- Closes one end of the welded tank of an outdoor 12 kV breaker. The tank holds air at outside pressure.
- Datum: middle of the panel's bottom edge, on its outer face.
- It stands on a 3 mm floor plate, flush with the plate's edge, between two 3 mm side walls whose inner faces are at 212 mm left and right. A flat bolting flange lies on top, 289 mm up. All these joints are welded.
- Outside, M8 nuts hang under the flange at 45 and 135 mm to each side, 12.5 mm out from the panel. Their bolts end 14 mm below the flange.
- Inside, insulating sheets come within 4 mm of a 3 mm panel.
- Load: its share of a 140 kg breaker, taken as 800 N downward.
- Rain and sun, no paint.
- 3,000 a year.

The weight is no problem: 800 N over 424 x 3 mm is 0.6 MPa. What a flat panel of this size lacks is stiffness across its face.

I use 3 mm 304, like the walls and floor it is welded to, and it needs no paint. The blank is a laser-cut rectangle of 424 x 289 mm, so it drops between the side walls and meets floor and flange squarely.

A bead pressed into it stiffens the middle: a rectangle of 134 x 90 mm on its centre line, with a diagonal running out from each corner. It is 15 mm wide at the base and stands 4 mm proud. It points outward, because the insulating sheets leave only 4 mm inside. The diagonals end about 25 mm below the flange, clear of the nuts and bolt ends, and all four edges stay flat for welding.

The part in build123d (millimetres):

```python
"""Tank end. The origin lies on the outer face, 136 mm above the middle of the bottom edge; y points up, z outward."""

import math
from functools import cache
from build123d import *

def polar(radius, angle, centre=(0, 0)):
    return (centre[0] + radius * math.cos(math.radians(angle)), centre[1] + radius * math.sin(math.radians(angle)))


def heading(a, b):
    return math.degrees(math.atan2(b[1] - a[1], b[0] - a[0]))


WALL = 3
TANK_X = 215
FOOT_H = 35
RIM_Z = 327
BEAD_Z, BEAD_FRAME, BEAD_REACH, BEAD_W, BEAD_H, BEAD_TAPER = 174, (67, 45), (180, 120), 15, 4, 48
SIDES = (-1, 1)
CUT = Mode.SUBTRACT


def block(xs, ys, zs, mode=Mode.ADD):
    with Locations((min(xs), min(ys), min(zs))):
        Box(abs(xs[1] - xs[0]), abs(ys[1] - ys[0]), abs(zs[1] - zs[0]), align=Align.MIN, mode=mode)


def arm(a, radius_a, b, radius_b, mode=Mode.ADD):
    """Two round ends and their tangents, in the open sketch."""
    way, flare = heading(a, b), math.degrees(math.acos((radius_a - radius_b) / math.dist(a, b)))
    with BuildSketch() as sketch:
        with BuildLine():
            near = ThreePointArc(*[polar(radius_a, way + t, a) for t in (flare, 180, -flare)])
            far = ThreePointArc(*[polar(radius_b, way + t, b) for t in (-flare, 0, flare)])
            Line(near @ 1, far @ 0)
            Line(far @ 1, near @ 0)
        make_face()
    add(sketch.sketch, mode=mode)


def bead(width, z, mode):
    """The stiffening bead: a rectangle with a diagonal from each corner."""
    (a, b), (u, v) = BEAD_FRAME, BEAD_REACH
    runs = [((-a, s * b), (a, s * b)) for s in SIDES] + [((s * a, -b), (s * a, b)) for s in SIDES]
    runs += [((i * a, j * b), (i * u, j * v)) for i in SIDES for j in SIDES]
    with BuildSketch(Plane.XY.offset(z)) as sketch:
        for start, end in runs:
            arm(start, width / 2, end, width / 2)
    extrude(sketch.sketch, BEAD_H, taper=BEAD_TAPER, mode=mode)


def tank_wall(half):
    with BuildPart() as part:
        block((-half, half), (FOOT_H + WALL - BEAD_Z, RIM_Z - BEAD_Z), (-WALL, 0))
        bead(BEAD_W, 0, Mode.ADD)
        bead(BEAD_W - 2 * WALL * math.tan(math.radians(90 - BEAD_TAPER) / 2), -WALL, CUT)
    return part.part


@cache
def make_tank_end():
    return tank_wall(TANK_X - WALL)


result = make_tank_end()
```
